Each of a drone's three antenna masts stands on a flat plate and folds down sideways by hand, and this part is its fixed foot; 750 are needed a year. With zero on the plate midway between two M3 screws at X ±10, the hinge axis runs along Y at Z 32, and the mast, 9 mm thick, ends in a flat tongue from Y -3.5 to 0 that an M3 thumb screw clamps from the -Y side; it must stop upright and, after 90°, lying toward +X, against about 0.1 N m from gusts. The mast's 2.4 mm lead has to be held near X 25 so that it can be laid in without its plug being threaded through, and a cover's rim runs 9 mm from the line of the screws.

Stops, clamp face and lead holder can all be cut from one side, so the foot is milled from 6061-T6 lying on its side, and only the two plate screws' holes are drilled afterwards.

The base is 4 mm thick and 12 mm wide, which keeps it 3 mm from the cover's rim. A post rises to Z 36.5. Half its width is cut away to make a lap: the tongue lies against the remaining half, which has the M3 thread, so the thumb screw clamps face to face.

The lap's two walls are the stops. The upright one, 1.4 mm thick, is joined to the solid half along its side; the lap's floor at Z 27.5 carries the mast when it lies toward +X. No separate pins are needed.

At the +X end the base rises to 9 mm and has a 3 mm slot, open at the top. The 2.4 mm lead drops into it from above, with its plug already on. The slot alone doesn't hold it there: it is 0.6 mm wider than the lead, which can spring out again when the mast is folded. So a 12 mm length of 3.5 mm rubber cord is pressed in over the lead. Squeezed to the slot's 3 mm, the cord is about 3.9 mm high, and the slot has 4.1 mm of depth left for it.

CAD program (build123d, mm):

```python
"""Mast foot. The stem lies in the post's lap; its two walls stop the mast upright and folded toward +X. The receiver's lead is laid into the open slot, and a rubber cord is pressed in over it."""

from math import radians, tan
from typing import NamedTuple
from build123d import *

M3_CLEAR = 3.2
PITCH = {2: 0.4, 2.5: 0.45, 3: 0.5, 4: 0.7, 12: 1}
DOWEL_FLOAT = 0.3
FOOT_SCREW_X, FOOT_BASE, FOOT_HALF, MAST_HINGE_UP = 10, 4, 6, 32
STEM_D = 9
FOOT_EYE, FOOT_SLOT = (25, 4), 3


class Bore(NamedTuple):
    """A hole from "at" along a direction. kind: drill, ream, tap, or slot (drilled, then milled out both ways along "long"). Blind ones end in the drill's point."""
    at: tuple
    along: tuple
    d: float
    depth: float
    kind: str = "drill"
    blind: bool = False
    long: tuple = None

    @property
    def core(self):
        return self.d - PITCH[self.d] if self.kind == "tap" else round(self.d - 0.2, 1) if self.kind in ("ream", "slot") else self.d

    @property
    def drilled(self):
        return self.depth + self.blind * (3 * PITCH[self.d] if self.kind == "tap" else 0.5 if self.kind in ("ream", "slot") else 0)


DOWN = (0, 0, -1)
NORTH = (0, 1, 0)
LOW = (Align.CENTER, Align.CENTER, Align.MIN)
POINT = tan(radians(31))


def drill(bores):
    for b in bores:
        with Locations(Plane(b.at, z_dir=b.along)):
            Cylinder((b.core if b.kind == "slot" else b.d) / 2, b.depth, align=LOW, mode=Mode.SUBTRACT)
            if b.blind:
                Cylinder(b.core / 2, b.drilled, align=LOW, mode=Mode.SUBTRACT)
                with Locations((0, 0, b.drilled)):
                    Cone(b.core / 2, 0, b.core / 2 * POINT, align=LOW, mode=Mode.SUBTRACT)
        if b.kind == "slot":
            with BuildSketch(Plane(b.at, x_dir=b.long, z_dir=b.along)) as slot:
                SlotCenterToCenter(2 * DOWEL_FLOAT, b.d)
            extrude(slot.sketch, b.depth, mode=Mode.SUBTRACT)


SIDE_VIEW = Plane.XZ
CUT = Mode.SUBTRACT
FOOT_BORES = [Bore((s * FOOT_SCREW_X, 0, FOOT_BASE), DOWN, M3_CLEAR, FOOT_BASE) for s in (-1, 1)] + [Bore((0, 0, MAST_HINGE_UP), NORTH, 3, FOOT_HALF, "tap")]

wall, top = STEM_D / 2, MAST_HINGE_UP + STEM_D / 2
with BuildPart() as foot:
    with BuildSketch(SIDE_VIEW) as side:
        Polygon((-15, 0), (30, 0), (30, 9), (20, 9), (20, FOOT_BASE), (5, FOOT_BASE), (5, top), (-wall - 1.4, top), (-wall - 1.4, FOOT_BASE), (-15, FOOT_BASE), align=None)
        fillet([v for v in side.vertices() if abs(v.Y - FOOT_BASE) < 0.01 and v.X > -15], 1.3)
        with Locations((FOOT_EYE[0], FOOT_EYE[1] + 5)):
            SlotCenterToCenter(10, FOOT_SLOT, rotation=90, mode=CUT)
    extrude(amount=FOOT_HALF, both=True)
    with BuildSketch(SIDE_VIEW) as lap:
        with Locations((-wall, MAST_HINGE_UP - wall)):
            Rectangle(20, 20, align=Align.MIN)
        fillet(lap.vertices(), 2)
    extrude(amount=FOOT_HALF, mode=CUT)
    drill(FOOT_BORES)

result = foot.part
```
